- One of two like end pieces of a hubless propeller's rotor. It centres the magnetic parts and ties them to the propeller.
- Datum: the axis and the rotor's mid-plane.
- Propeller: outer radius 26.5, with a rib up to 0.5 mm from the mid-plane on the free half's side and 1.3 mm on the bonded half's. Three keys, 6 mm wide, reach radius 27.6.
- Bearing ring: bore radius 27.8, back at 2.75 mm. Its collar reaches the mid-plane and meets the other half's there, which sets the halves' distance.
- Magnet and yoke: bore radius 29.5, stacked from 2.8 to 5.9 mm. The yoke has two Ø2.3 holes at radius 32, in line with one key.
- A fixed duct flange lies at 7.5 mm.
- 0.2 N m per half, 6,000 rpm, in fresh or sea water.
- 640 a year.

The propeller's outside and bores of two sizes have to run true with one another, so a single stepped sleeve carries them all. It is printed in tough resin with its axis upright, which keeps the steps round.

The bore, at radius 26.65, leaves 0.15 mm round the propeller for adhesive. Outside, a pilot of 27.7 enters the bearing ring and a seat of 29.35 takes magnet and yoke. A flange 0.8 mm thick covers the yoke's back out to radius 34, with two Ø2 pegs for its holes. It ends at 6.8 mm, 0.7 short of the duct.

Three notches, 6.4 mm wide, run the full length and pass the keys with 0.2 mm on each flank. If one key took all the torque, it would press with 0.2 / 0.027 = 7.4 N, under 2 MPa on its flank.

The inner end stops at 1.3 mm. It seats on the rib in the bonded half, and stays 0.8 mm off it in the free one, so the rib never holds the halves apart.

CAD program (CadQuery, mm):

```python
"""Rotor cap. Bonded with a yoke, a magnet and a bearing ring into half a rotor, with a border between two poles on a notch
and north clockwise of it in every cap, seen from the mid-plane, so that the halves attract on any key.
A ring gauge centres the pieces within 0.05 while they cure. The halves pull their collars together with 64 N, over the whole thrust, and pull apart
without tools; the duct's flange keeps the free one on its keys."""

import cadquery as cq

STATOR_HALF = 1.9
STATOR_BORE = 29.2
WATER_FILM, BEARING, MAGNET, YOKE, MAGNET_R = 0.15, 0.7, 2, 1, (29.5, 37.5)
GLUE_LINE, YOKE_PAINT = 0.05, 0.04
JOURNAL_HEIGHT = STATOR_HALF + WATER_FILM + BEARING
MAGNET_Z = JOURNAL_HEIGHT + GLUE_LINE
YOKE_Z = MAGNET_Z + MAGNET + GLUE_LINE + YOKE_PAINT
FLANGE_Z = YOKE_Z + YOKE + YOKE_PAINT + GLUE_LINE
JOURNAL_PLAY, JOURNAL_WALL = 0.4, 1  # the play is radial and as cut dry: it leaves the laminate room to swell in water
JOURNAL_R = (STATOR_BORE - JOURNAL_PLAY - JOURNAL_WALL, STATOR_BORE - JOURNAL_PLAY)
PROP_SEAT = 26.5
PROP_FLANGE = 34
PROP_HALF = 6.8
PROP_PEG = 32
BOND_GAP = 0.15
PROP_KEYS = 3
KEY_WIDTH = 6
KEY_PLAY = 0.2
CAP_END = 1.3


def drive_pegs():
    return [(PROP_PEG, 0), (-PROP_PEG, 0)]


bore, pilot, hub = PROP_SEAT + BOND_GAP, JOURNAL_R[0] - 0.1, MAGNET_R[0] - BOND_GAP
cap = (
    cq.Workplane("XZ")
    .polyline([(bore, CAP_END + 0.3), (bore + 0.3, CAP_END), (pilot, CAP_END), (pilot, MAGNET_Z), (hub, MAGNET_Z), (hub, FLANGE_Z), (PROP_FLANGE, FLANGE_Z),
               (PROP_FLANGE, PROP_HALF), (bore, PROP_HALF)])
    .close()
    .revolve(360, (0, 0, 0), (0, 1, 0))
)
keyways = (
    cq.Workplane("XY")
    .polarArray(PROP_SEAT, 0, 360, PROP_KEYS)
    .rect(4, KEY_WIDTH + 2 * KEY_PLAY)
    .extrude(PROP_HALF)
    .intersect(cq.Workplane("XY").circle(JOURNAL_R[0]).extrude(PROP_HALF))
)
pegs = cq.Workplane("XY", origin=(0, 0, FLANGE_Z)).pushPoints(drive_pegs()).circle(1).extrude(-YOKE)

result = cap.cut(keyways).union(pegs)
```
